Wanted: the folding blade for the propellers that turn anticlockwise, seen from above. Two blades make a propeller. Each swings on an upright bush of 12.95 mm diameter, 27.5 mm from the rotor's axis, and this bush is the datum.

The hub's faces are 9.7 mm apart. Two 0.5 mm washers, 19 mm across, and a spring of 0.7 mm share that gap with the blade's root. Toward the rotor's axis the hub's block begins 15 mm from the bush. The tips may sweep a circle of 610 mm diameter.

A propeller lifts 29 N in hover, at about 3,100 rpm, and 117 N at 6,200 rpm. Rotation alone must swing the blade straight, and it folds back by hand through some 92 degrees. It meets rain, dust and sun. We need 4,000 a year, close to each other in weight.

Pull at full speed rules the root. A blade of about 38 g, with its mass centre 0.13 m from the rotor's axis, pulls 0.038 × 0.13 × 649² = 2.1 kN. Glass-filled nylon, injection moulded, gives repeatable weight and twist.

The root fills the 8 mm left in the hub. Its eye is 25 mm across round a 13.15 mm hole, so the section beside the hole carries 2,100 / 95 = 22 MPa, and the bush, which bears on the 7.2 mm between the hole's chamfers, presses with 2,100 / 93 = 23. The gate sits on a small nib outside that ring, 13.5 mm from the bush and clear of the hub's block. A pocket under the neck avoids a thick lump.

The blade is 277.5 mm long from the bush. Its pitch falls from 20 degrees near the root to 6 at the tip, because the tip moves faster through the same inflow. Seen from above, the blade is widest, 44.5 mm, in the inner third and narrows to 17. Thickness falls from 7.2 to 1.4 mm, and along most of the blade the edges keep 1 mm so that the mould fills.

CAD program (build123d, mm):

```python
"""Blade CCW."""

import math
from functools import cache
from build123d import *

PROP_RADIUS = 305
BLADE_PIVOT = 27.5
HUB_END_R = 9.5
BLADE_ROOT = 8
BLADE_ROOT_R = 12.5
BLADE_NIB = 1
BLADE_EYE = 13.15
BLADE_POCKET, BLADE_POCKET_FLOOR = [(5, -7.5), (21, -4), (21, 5.5), (5, 7.5)], -0.8  # it cores out the neck behind the eye
AEROFOIL, CAMBER = [(0, 0), (0.05, 0.5), (0.15, 0.86), (0.32, 1), (0.55, 0.82), (0.8, 0.4), (1, 0)], 0.035  # shares of chord and thickness
BLADE = [(3, 10.6, -10.6, 0, 7.2, 6.6, 0), (9, 10.9, -11.2, 0.3, 7.2, 6.1, 0), (16, 11.7, -13, 3, 6.8, 4.6, 0), (25, 13.7, -17, 10, 5.9, 2.6, 0), (36, 16.8, -22, 18, 4.9, 1.4, 0),
         (50, 19, -24.5, 20, 4.3, 1.1, 0), (66, 20, -24.5, 19, 4.1, 1, 0.2), (85, 20.5, -23.5, 17, 3.9, 1, 0.4), (106, 20.5, -22.3, 15, 3.7, 1, 0.8), (130, 20, -21, 13, 3.4, 1, 1.2), (155, 19, -19.6, 11.5, 3.1, 1, 1.8),
         (180, 17.5, -18, 10, 2.8, 1, 2.4), (203, 15.8, -16.3, 9, 2.6, 1, 3), (225, 14, -14.5, 8, 2.3, 1, 3.6), (243, 12.2, -13.1, 7.5, 2, 1, 4.1), (260, 10, -11.7, 7, 1.8, 1, 4.6),
         (PROP_RADIUS - BLADE_PIVOT, 7, -10, 6, 1.4, 1, 5)]


def turned(profile, axis=Axis.Z, angle=360):
    """A solid of revolution from (radius, height) points about Z, or (length, radius) points about X."""
    points = [(a, 0, b) if axis == Axis.Z else (a, b, 0) for a, b in profile]
    return Solid.revolve(Face(Wire.make_polygon(points)), angle, axis)


def blade_line(station, side):
    """The upper (1), lower (-1) or mean (0) line of a blade section, from the leading edge back."""
    x, lead, trail, pitch, thick, land, droop = station
    camber = CAMBER * (lead - trail) * min(pitch / 6, 1)
    return [Vector(x, y := lead + (trail - lead) * u, y * math.tan(math.radians(pitch)) - droop + 4 * camber * u * (1 - u) + side * (land + (thick - land) * f) / 2) for u, f in AEROFOIL]


def blade_curve(points):
    return Edge.make_spline(points, parameters=[u for u, _ in AEROFOIL])


@cache
def make_blade_ccw(cored=True):
    sections = []
    for station in BLADE:
        upper, lower = blade_line(station, 1), blade_line(station, -1)
        sections.append(Face(Wire([blade_curve(upper), Edge.make_line(upper[-1], lower[-1]), blade_curve(lower), Edge.make_line(lower[0], upper[0])])))
    with BuildPart() as p:
        loft(sections)
        r, high = BLADE_EYE / 2, BLADE_ROOT / 2
        add(turned([(0, -high), (BLADE_ROOT_R - 0.1, -high), (BLADE_ROOT_R, 0), (BLADE_ROOT_R - 0.1, high), (0, high)]))
        with Locations((-BLADE_ROOT_R, 0)):  # the gate is cut off this nib, clear of the loaded ring
            Box(2 * BLADE_NIB, 3.5, 4.5)
        add(turned([(0, -high), (r + 0.4, -high), (r, 0.4 - high), (r, high - 0.4), (r + 0.4, high), (0, high)]), mode=Mode.SUBTRACT)
        if cored:
            with BuildSketch(Plane.XY.offset(BLADE_POCKET_FLOOR)) as s:
                Polygon(*BLADE_POCKET, align=None)
                Circle(HUB_END_R, mode=Mode.SUBTRACT)
                fillet(s.vertices(), 1)
            extrude(amount=-high, taper=-3, mode=Mode.SUBTRACT)
    return p.part


result = make_blade_ccw()
```
